The top cover of a warehouse robot hides the computer and leaves room for a scissor lift. Heights are above the floor; positions are from the robot's vertical axis, y to the rear.

- Plan to match the cover below: 250 mm radius, flanks cut flat at x = ±228, corners blended.
- Lower edge at 175 mm: a scanner looks out through the 8 mm gap beneath it.
- Four posts with M5 threads end at 264 mm, at x = ±80, y = ±207.
- Wi-Fi aerials stand underneath, up to 262 mm high, and must work through the cover.
- The scissor and its feet rise through the middle, within x = ±164 and from y = −134 to 180.
- A lifting plate comes down over the cover. Leads and plugs hang under it, so nothing may stand higher than 300 mm.
- Number labels, 96 × 56 mm, go on front and rear.
- 1,500 a year; removed for service.

Radio has to pass, so the hood is plastic: PC-ABS, moulded in one piece with walls of about 3.5 mm. At this volume the large tool pays.

It reaches from 175 to 276 mm, which leaves 10 mm over the aerials and stays clear of the lowered plate. The sides lean in by 2.5°, which frees the deep shape from its mould; front and rear stay smooth for the labels. The lower edge is rounded.

A well with rounded corners, 332 mm wide and from y = −146 to 188, lets the scissor through with about 2 mm at each side. The well's rear corners would cut through the hood's round rim, so a 236 mm radius trims them.

At the four posts, round cups seat the screw heads 9 mm below the top, and each cup's floor rests on its post. With the lifting plate off, four screws free the hood for service.

Sloping shoulders, two front notches and two bevelled brows complete the form.

The part in CadQuery (millimetres):

```python
"""Hood."""

from math import cos, degrees, radians, sin, sqrt, tan
import cadquery as cq

CLEAR = {3: 3.4, 4: 4.5, 5: 5.5, 6: 6.6, 8: 8.5}
BODY_R, FLANK, BLEND = 250, 228, 60
WALL = 3
DRAFT = 1
HOOD_Z, HOOD_TOP, HOOD_DRAFT, HOOD_EDGE, HOOD_RIM, HOOD_WALL = 175, 276, 2.5, 7, 2.5, 3.5
CROWN_X, CROWN_LEAN = 179, 6
BROW, BROW_X, BROW_LEAN = 12, 68, 35
SHOULDER_Z, SHOULDER_SLOPE = 216, 24
NOTCH_Y, NOTCH_Z, NOTCH_LEAN = -118, 202, 15
WELL_X, WELL_FRONT, WELL_REAR, WELL_R = 166, -146, 188, 236
HOOD_POST_H = 100
HOOD_POSTS = [(x, y) for x in (-80, 80) for y in (-207, 207)]
BASE_Z, BASE_T = 158, 6
BASE_TOP = BASE_Z + BASE_T


def turned(*profile):
    """Half section of a round piece about z, from (radius, z) points."""
    return cq.Workplane("XZ").polyline(profile).close()


def creases(part, above, hollow):
    """The sharp edges above that height: the hollow ones or those that stand out."""
    found = []
    for edge in part.Edges():
        point = edge.positionAt(0.5)
        if point.z <= above:
            continue
        faces = edge.ancestors(part, "Face").Faces()
        if len(faces) == 2:
            a, b = (f.normalAt(point) for f in faces)
            if degrees(a.getAngle(b)) > 3 and part.isInside(point + (a - b).normalized() * 0.3) == hollow:
                found.append(edge)
    return found


def outline(inset=0):
    """The body's plan: two arcs between flat flanks."""
    return (
        cq.Sketch()
        .circle(BODY_R - inset)
        .rect(2 * (FLANK - inset), 3 * BODY_R, mode="i")
        .vertices()
        .fillet(BLEND - inset)
    )


def beyond(x, z, tilt, inset):
    """A large block outside the plane through (x, z) whose normal rises by tilt from +x."""
    normal = (cos(radians(tilt)), 0, sin(radians(tilt)))
    return (
        cq.Workplane(cq.Plane(origin=(x, 0, z), xDir=(0, 1, 0), normal=normal))
        .workplane(offset=-inset)
        .box(600, 600, 150, centered=(True, True, False))
    )


def hood_form(inset=0):
    """The hood as a solid, or the room inside it: a narrow crown, sloping shoulders, two notches and two bevelled brows at the front."""
    back = NOTCH_Y + inset * tan(radians(45 - NOTCH_LEAN / 2))
    notch = (
        cq.Workplane("YZ")
        .polyline([
            (-300, NOTCH_Z - inset),
            (back, NOTCH_Z - inset),
            (back + 100 * tan(radians(NOTCH_LEAN)), NOTCH_Z - inset + 100),
            (-300, NOTCH_Z + 100),
        ])
        .close()
        .extrude(BODY_R)
    )
    scoop = (
        beyond(FLANK, SHOULDER_Z, 90 - SHOULDER_SLOPE, inset)
        .union(notch)
        .intersect(beyond(CROWN_X, HOOD_TOP, CROWN_LEAN, inset))
    )

    brow_r = BODY_R - (HOOD_TOP - HOOD_Z) * tan(radians(HOOD_DRAFT)) - BROW - inset * sqrt(2)
    brow = (
        turned((brow_r - 1, HOOD_TOP + 1), (brow_r + 2 * BROW, HOOD_TOP - 2 * BROW), (brow_r + 2 * BROW, HOOD_TOP + 1))
        .revolve(90, (0, 0, 0), (0, -1, 0))
        .intersect(beyond(BROW_X, HOOD_TOP - BROW, BROW_LEAN, inset))
    )

    form = (
        cq.Workplane("XY", origin=(0, 0, HOOD_Z))
        .placeSketch(outline(inset))
        .extrude(HOOD_TOP - HOOD_Z - inset, taper=HOOD_DRAFT)
        .cut(scoop)
        .cut(scoop.mirror("YZ"))
    )
    form = form.newObject(creases(form.solids().val(), HOOD_Z + 1, hollow=True)).fillet(5 + inset)
    form = form.newObject(creases(form.solids().val(), HOOD_Z + 1, hollow=False)).fillet(HOOD_EDGE - inset)
    return form.cut(brow).cut(brow.mirror("YZ"))


def hood_recesses():
    """The well through which the scissor rises, and four screw cups, as the cavity half forms them."""
    well = (
        cq.Sketch()
        .push([(0, (WELL_FRONT + WELL_REAR) / 2)])
        .rect(2 * WELL_X, WELL_REAR - WELL_FRONT)
        .reset()
        .circle(WELL_R, mode="i")
        .reset()
        .vertices()
        .fillet(8)
    )
    cups = (
        cq.Workplane("XY")
        .pushPoints(HOOD_POSTS)
        .circle(5.6)
        .extrude(HOOD_TOP + 1 - BASE_TOP - HOOD_POST_H - WALL, taper=DRAFT)
    )
    # drawn rising from z = 0, then turned over to narrow downwards from above the top
    return (
        cq.Workplane("XY")
        .placeSketch(well)
        .extrude(HOOD_WALL + 1.5, taper=DRAFT)
        .union(cups)
        .mirror("XY")
        .translate((0, 0, HOOD_TOP + 1))
    )


def hood_skin():
    return hood_form().edges("<Z").fillet(HOOD_RIM)


def hood_room():
    """The hollow under the hood, less the screw cups' walls, with their holes."""
    seat = BASE_TOP + HOOD_POST_H
    room = hood_form(HOOD_WALL)
    for x, y in HOOD_POSTS:
        room = room.cut(cq.Solid.makeCone(7.9, 8.2, HOOD_TOP - seat, cq.Vector(x, y, seat)))
    holes = (
        cq.Workplane("XY", origin=(0, 0, seat))
        .pushPoints(HOOD_POSTS)
        .circle(CLEAR[5] / 2)
        .extrude(WALL)
    )
    return room.union(holes)


hood = hood_skin().cut(hood_room()).cut(hood_recesses())

result = hood
```
